In a robot puppy's neck, two forks swing on a block. A servo carries one arm of each fork; this part carries the other arm.

Measured inward from the outer face of the arm's bearing:
- the bearing, 4 mm bore, 9 mm outside, fills 0 to 4; its inner ring is 5.6 mm across;
- the block's boss, 10 mm across and of glass-filled nylon, begins at 5.15; the hole in it, 3.46 mm across, ends at 11.8;
- a servo's case begins at 13, and must not be touched.

Outside the arm there are 8 mm of free room.

The part goes in last, from outside, through the bearing that is already seated. It must stay with the block, and turn with the bearing's inner ring. The boss takes end thrust. When a child pulls the nose forward with 90 N and the head bows to its stop, the bearing loads the part with about 120 N sideways. The joint swings through up to 45°, indoors. 60,000 are needed a year.

A small steel pin, headed from wire and nickel plated, suits 60,000 a year, since it needs no turning.

It has to pass a 4 mm bore and then hold in plastic. One diameter can't do both: a knurl that bites would scrape the bearing on its way. So the journal is 3.97 mm and slips into the ring, and the tip steps down to 3.5 mm for the knurl. A short cone joins them and ends just before the boss, so it doesn't wedge the hole open.

The pin is 12 mm long under its head. With the head 0.2 mm off the bearing, the tip ends 11.8 mm in, which gives 6.65 mm in the boss and leaves 1.2 mm of plastic before the servo. The head is 5.6 mm across, so it can touch only the inner ring.

From the bearing's middle to the boss is 3.15 mm. 120 N bends the 3.5 mm tip with 378 N mm, or 90 MPa, which is low for this steel.

The part in CadQuery (millimetres):

```python
"""Pivot pin. Its journal slips into a 684 bearing. Its knurled tip is thinner, so that it passes the bearing, and is pressed to the floor of its hole in the block. z = 0 lies under the head, 0.2 outside the bearing's outer face, and z runs inward. The knurl isn't drawn."""

import cadquery as cq

BEARING_SMALL = (4, 5.6, 9, 4)
PIVOT_L, PIVOT_HEAD, PIVOT_HEAD_H = 12, 5.6, 1.4
PIVOT_TIP, PIVOT_STEP = 3.5, (4.6, 5.2)  # the knurled tip, and the cone that leads down to it from the journal


def shank(d, length, shoulder=None):
    """r, z of a pin from under its head to its tip. shoulder: diameter and length of a step below the head."""
    step = [(shoulder[0] / 2, 0), (shoulder[0] / 2, shoulder[1]), (d / 2, shoulder[1])] if shoulder else [(d / 2, 0)]
    return [*step, (d / 2, length - 0.4), (d / 2 - 0.2, length), (0, length)]


PIVOT_SHANK = [*[((BEARING_SMALL[0] - 0.03) / 2, z) for z in (0, PIVOT_STEP[0])], (PIVOT_TIP / 2, PIVOT_STEP[1]), *shank(PIVOT_TIP, PIVOT_L)[1:]]
head = PIVOT_HEAD
head_high = PIVOT_HEAD_H
below = PIVOT_SHANK

pin = (
    cq.Workplane("XZ")
    .polyline([(0, -head_high), (head / 2, -head_high), (head / 2, 0), *below])
    .close()
    .revolve(360, (0, 0, 0), (0, 1, 0))
    .faces("<Z")
    .edges()
    .fillet(head_high / 2)
)

result = pin
```
